We need the lower jaw of a clamp that holds a micro servo on its side in a robot's leg.

The datum is the middle of the clamp's screw pattern. M3 screws pass at 15 mm inboard and 15 mm outboard, each 4.5 mm off the centreline. Some legs use one diagonal and some the other, and the builder should not have to sort parts. The servo's flat side covers the stretch from 9.2 mm inboard to 13.5 mm outboard. Each screw pulls with about 30 N.

Another leg plate swings past 8.6 mm from the centreline. The inboard end sweeps close to the robot's body, so keep that end short.

Dry indoor use; 6,000 a year.

The jaw only has to bridge between two screws and press on a flat case, so a laser-cut rectangle of 3 mm acrylic is enough.

All four corners of the 30 × 9 mm pattern get a 3.4 mm hole. The plate then fits either diagonal, either way up and either way round.

Width is 16 mm: 8 mm each side of the centreline clears the passing plate by 0.6 mm and leaves 1.8 mm beside each hole. The ends stop 3.3 mm past the hole centres, for a length of 36.6 mm, which keeps the inboard end short.

The inner screw pulls 5.8 mm from the edge of the servo. That bends the plate with 30 × 5.8 = 174 N mm. Over a modulus of 16 × 3² / 6 = 24 mm³ this is 7 MPa, below the 10 MPa or so at which acrylic starts to craze in time.

CAD program (CadQuery, mm):

```python
"""Lower hip plate."""

import cadquery as cq

SHEET = 3
CORNER = 1
M3_CLEAR = 3.4
HIP_W = 16
CLAMP_L = 30
CLAMP_W = 9
CLAMP_EDGE = 3.3

result = (
    cq.Workplane("XY")
    .rect(CLAMP_L + 2 * CLAMP_EDGE, HIP_W)
    .extrude(SHEET)
    .edges("|Z")
    .fillet(CORNER)
    .faces(">Z")
    .workplane(origin=(0, 0, SHEET))
    .rarray(CLAMP_L, CLAMP_W, 2, 2)
    .hole(M3_CLEAR)
)
```
